Needed: the shell of an irrigation vacuum breaker, 60,000 a year. Heights are from its lower face, on the vertical axis.

- Inlet: male 1 inch NPT from below, 14.6 mm in. Outlet: the same, sideways at height 50, port face 61.1 from the axis.
- Two 1/4 inch NPT test cocks opposite the outlet: height 24.5, face 30 from the axis, below the check; height 75, face 48, above it.
- Check: a 42 mm rubber disc seals at height 41 on a 35 mm circle. Its guide slides in a 34 bore below. Its 46.6 mm holder enters from above and lifts 10.
- Retainer plate: corners on a 47.6 circle, two tabs 12 wide reaching 56 overall, top at 67.5, sprung upward with 13 to 22 N. It must release by hand.
- Vent disc on its carrier: 57 across, rising to 95.4.
- Bonnet: M60 × 2, O-ring bore 61.2, top at 111.

Test pressure is 20.7 bar.

The room inside has to be wider than the bonnet thread, so I cast the body in sand with a core, in phosphor bronze. All four ports lie in one plane, the mould's parting. The belly is 81 mm outside with a 3.5 mm wall: 2.07 × 38.75 / 3.5 = 23 MPa at test pressure.

The check seat is a raised ring, turned to a narrow crest with land sloping about 0.1 mm away on its outside, so a light spring seals it and the land bears full pressure. Two ledges, 34 mm wide, have notches 14.4 wide and 5 deep for the retainer's tabs; a push and a quarter turn frees it. Their 48 mm bore centres the plate and lets the holder through. Seat, ledge bore and bonnet thread are turned in one chucking, so they share an axis.

Below the thread the room is 61.5 mm, 2.25 clear of the vent disc's carrier. A pad inside gives the lower test port 10.5 mm of thread. Flats at the foot take a wrench.

The part in FreeCAD (millimetres):

```python
"""Body."""

import math

import FreeCAD as App
import Part
from FreeCAD import Vector

NPT_1 = 33.2, 2.209  # 1-11.5 NPT, at its gauge plane
NPT_14 = 13.7, 1.411  # 1/4-18 NPT; its ports are tapped straight (NPSC)
M60 = (60, 2)
ENGAGE, NPT_DEEP, NPT_RELIEF = 14.6, 18, (33.4, 3.15)  # two turns past hand-tight; full thread, and the groove behind it
PORT_WALL = 10.5
PORT_DEEP = 14
PORT_DRILLED = 16.5
STOCK = 1.5
CREST, FALL = 0.7, 0.3  # a seat's narrow crest seals under a spring, its sloping land bears full pressure
VALVE_FACE = -39
END_TIP = 66.5
BODY_H, NECK_D, STEP_Z, STEP_D, CONE_Z = 111, 53.5, 31, 67, 40.5
BEAD_D, BEAD_H, BEAD_FLATS = 59, 6, [(27.3, 11.3), (17, 21.6), (13, 22.5)]  # wrench flats on both sides of the neck
BELLY_D, BELLY_Z, SHOULDER_Z, THROAT_D, THROAT_Z, RIM_D, RIM_Z = 81, 48, 91.5, 68.5, 95.5, 72, 106
PAD_D, PAD_Z, PAD_X = 11, 59, 44
COCK_BOSS_D, SPOT_D, PORTS = 21, 21.5, [(30, 24.5), (48, 75)]  # test ports: face from the axis, height
OUTLET_Z, OUTLET_FACE, HUB_D = 50, 152, 42
WALL, CORED_D, INLET_ROOM_D, FLOOR_Z = 3.5, 26.4, 46.5, 37
SEAT_Z, CHECK_BORE, SEAT_LAND = 41, 34, 2.6
LEDGE_BORE, LEDGE_W, LEDGE_Z, LEDGE_TOP, LEDGE_LEAD = 48, 34, 62.5, 73.5, 2.5
NOTCH_W, NOTCH_DEEP, NOTCH_LIP = 14.4, 5, 3
RING_BORE, RING_BORE_DEEP, VENT_ROOM_D = 61.2, 4.5, 61.5
OUTLET_Y = OUTLET_FACE + VALVE_FACE
HUB_Y = OUTLET_Y - END_TIP + ENGAGE
RETAINER_TOP = LEDGE_Z + NOTCH_DEEP

X, Y, Z = Vector(1, 0, 0), Vector(0, 1, 0), Vector(0, 0, 1)


def outline(points, right, up):
    """A face through (x, y) corners; a third number rounds that corner."""
    corners = [right * p[0] + up * p[1] for p in points]
    count = len(points)
    bends = []
    for i, point in enumerate(points):
        corner = corners[i]
        if len(point) < 3:
            bends.append((corner,))
            continue
        radius = point[2]
        back = (corners[i - 1] - corner).normalize()
        ahead = (corners[(i + 1) % count] - corner).normalize()
        half = back.getAngle(ahead) / 2
        run = radius / math.tan(half)
        middle = (back + ahead).normalize() * (radius / math.sin(half) - radius)
        bends.append((corner + back * run, corner + middle, corner + ahead * run))
    edges = []
    for i, bend in enumerate(bends):
        if len(bend) == 3:
            edges.append(Part.Arc(*bend).toShape())
        edges.append(Part.LineSegment(bend[-1], bends[(i + 1) % count][0]).toShape())
    return Part.Face(Part.Wire(edges))


def lathe(points):
    """An outline of (radius, height) corners, turned about the Z axis."""
    return outline(points, X, Z).revolve(Vector(0, 0, 0), Z, 360)


def quarters(points):
    """An outline that is symmetric about both axes, from its first quarter."""
    return [(sx * x, sy * y, *r) for sx, sy in ((1, 1), (-1, 1), (-1, -1), (1, -1)) for x, y, *r in points[::sx * sy]]


def tap_drill(thread):
    """Pipe threads are as deep as the shop cuts them, in 30.16 and 11.6 (standard: 29.4 and 11.1); made up, the male's root closes on these at the mouth"""
    return {NPT_1: 30.16, NPT_14: 11.6}.get(thread, round(thread[0] - thread[1], 1))


def tapped(thread, deep, drilled, floor_d=None):
    """(radius, depth) of a threaded hole with a chamfered mouth."""
    r, core, lead = thread[0] / 2, (floor_d or tap_drill(thread)) / 2, thread[1] / 4
    return [(r + lead, 0), (r, lead), (r, deep), (core, deep), (core, drilled)]


def frame(origin, x_dir, normal):
    """The placement of a plane from its origin, x direction and normal."""
    return App.Placement(origin, App.Rotation(x_dir, normal.cross(x_dir), normal, "ZXY"))


def port(plane, profile):
    """The room of a hole that enters against the plane's normal."""
    hole = lathe([(0, 0), *[(r, -z) for r, z in profile], (0, -profile[-1][1])])
    hole.Placement = plane
    return hole


def rod(plane, d, length):
    """A cylinder from the plane along its normal, or against it if length is negative."""
    cylinder = Part.makeCylinder(d / 2, abs(length), Vector(0, 0, min(length, 0)))
    cylinder.Placement = plane
    return cylinder


NPT_BORED = NPT_DEEP + NPT_RELIEF[1]
PIPE_PORT = tapped(NPT_1, NPT_DEEP, NPT_BORED, NPT_RELIEF[0])
INLET_PLANE = frame(Vector(0, 0, 0), Vector(1, 0, 0), Vector(0, 0, -1))
OUTLET_PLANE = frame(Vector(0, HUB_Y, OUTLET_Z), Vector(0, 0, -1), Vector(0, 1, 0))
PORT_PLANES = [frame(Vector(0, -face, z), Vector(-1, 0, 0), Vector(0, -1, 0)) for face, z in PORTS]
CHECK_SEAT = [
    (CHECK_BORE / 2 + SEAT_LAND + STOCK, SEAT_Z + 2), (CHECK_BORE / 2 + SEAT_LAND + STOCK, SEAT_Z - FALL / 2), (CHECK_BORE / 2 + CREST, SEAT_Z),
    (CHECK_BORE / 2 + FALL, SEAT_Z), (CHECK_BORE / 2, SEAT_Z - FALL), (CHECK_BORE / 2, STEP_Z - 1)]
LEDGE_SEAT = [(LEDGE_BORE / 2 + LEDGE_LEAD + 1, LEDGE_TOP + 1), (LEDGE_BORE / 2, LEDGE_TOP - LEDGE_LEAD), (LEDGE_BORE / 2, LEDGE_Z - 1)]
BONNET_SEAT = [(RING_BORE / 2 + 0.9, BODY_H), (RING_BORE / 2, BODY_H - 1), (RING_BORE / 2, BODY_H - RING_BORE_DEEP), (M60[0] / 2, BODY_H - RING_BORE_DEEP - 0.6), (M60[0] / 2, THROAT_Z - 1)]


def body_outside():
    bead = lathe([(0, 0), (BEAD_D / 2, 0), (BEAD_D / 2, BEAD_H, 1.5), (NECK_D / 2 - 1, BEAD_H + 1.5), (0, BEAD_H + 1.5)])
    bead = bead.common(outline(quarters(BEAD_FLATS), X, Y).extrude(Vector(0, 0, STEP_Z)))
    shell = lathe([
        (0, 0), (NECK_D / 2, 0), (NECK_D / 2, STEP_Z - 0.8, 2), (STEP_D / 2, STEP_Z, 2), (STEP_D / 2, CONE_Z, 3), (BELLY_D / 2, BELLY_Z, 5),
        (BELLY_D / 2, SHOULDER_Z, 4), (THROAT_D / 2, THROAT_Z, 3), (THROAT_D / 2, RIM_Z - 2, 2), (RIM_D / 2, RIM_Z, 1.5),
        (RIM_D / 2, BODY_H), (0, BODY_H)])
    for plane, d, length in [(OUTLET_PLANE, HUB_D, HUB_Y), *[(p, COCK_BOSS_D, 20) for p in PORT_PLANES]]:
        shell = shell.fuse(rod(plane, d, -length))
    pad = Part.makeCone(
        PAD_D / 2 + 8 * math.tan(math.radians(3)), PAD_D / 2, 8, Vector(PAD_X - 8, 0, PAD_Z), Vector(1, 0, 0))
    shell = shell.fuse(pad)
    edges = [
        e for e in shell.Edges
        if isinstance(e.Curve, Part.BSplineCurve) and (e.CenterOfMass.z > OUTLET_Z or e.CenterOfMass.y > 0)]
    shell = shell.makeFillet(2, edges)
    return shell.fuse(bead)


def ledges():
    """Square notches lock the retainer's tabs; ramps lead the tabs to them, and a cone leads its plate into the bore."""
    notch, cast = NOTCH_W / 2, LEDGE_BORE / 2 - STOCK
    side = [(LEDGE_W / 2, LEDGE_TOP, 2), (LEDGE_W / 2, RETAINER_TOP), (notch + NOTCH_LIP, LEDGE_Z, 2), (notch, LEDGE_Z, 0.8), (notch, RETAINER_TOP)]
    face = outline(side + [(-p[0], *p[1:]) for p in side[::-1]], Y, Z)
    pair = face.translated(Vector(-BELLY_D / 2, 0, 0)).extrude(Vector(BELLY_D, 0, 0))
    return pair.cut(lathe([(0, LEDGE_Z), (cast + 3.5, LEDGE_Z), (cast, RETAINER_TOP - 0.5), (cast, LEDGE_TOP), (0, LEDGE_TOP)]))


def body_inside():
    """The cored room, with the check seat's ring, the ledges and room round the shut vent disc."""
    belly, throat, cored, vent = BELLY_D / 2 - WALL, M60[0] / 2 - 2.5, CORED_D / 2, VENT_ROOM_D / 2
    bore, seat = CHECK_BORE / 2 - STOCK, CHECK_BORE / 2 + SEAT_LAND
    room = lathe([
        (0, 0), (cored, 0), (cored, NPT_DEEP - 1.2, 2), (INLET_ROOM_D / 2, NPT_DEEP - 0.5, 3), (INLET_ROOM_D / 2, STEP_Z + 1, 3), (bore, STEP_Z + 2.5, 2),
        (bore, SEAT_Z + STOCK + 0.1), (seat - 0.5, SEAT_Z + STOCK), (seat + 2, FLOOR_Z, 2), (STEP_D / 2 - WALL, FLOOR_Z + 1.5, 3), (STEP_D / 2 - WALL, CONE_Z + 1.5, 2),
        (belly, BELLY_Z + 1.5, 3), (belly, SHOULDER_Z - 2, 3), (vent, THROAT_Z - 2, 2), (vent, THROAT_Z + 1, 2), (throat, THROAT_Z + 3, 2),
        (throat, BODY_H), (0, BODY_H)])
    room = room.fuse(rod(OUTLET_PLANE, CORED_D, LEDGE_BORE / 2 + 1 - HUB_Y))
    # a pad for the lower test port's thread
    room = room.cut(rod(PORT_PLANES[0], COCK_BOSS_D, -PORT_WALL))
    room = room.cut(ledges())
    # where the ledges meet the belly's wall
    edges = [
        e for e in room.Edges
        if LEDGE_Z - 0.1 < e.CenterOfMass.z < LEDGE_TOP + 0.1 and abs(e.CenterOfMass.x) > 32]
    return room.makeFillet(2, edges)


body = body_outside().cut(body_inside())
for turned in (BONNET_SEAT, LEDGE_SEAT, CHECK_SEAT):  # in one chucking
    body = body.cut(lathe([(0, turned[0][1]), *turned, (0, turned[-1][1])]))
for plane in (INLET_PLANE, OUTLET_PLANE):
    body = body.cut(port(plane, PIPE_PORT))
for plane in PORT_PLANES:
    body = body.cut(port(plane, tapped(NPT_14, PORT_DEEP, PORT_DRILLED)))
    body = body.cut(rod(plane, SPOT_D, 5))

result = body.removeSplitter()
Part.show(result)
```
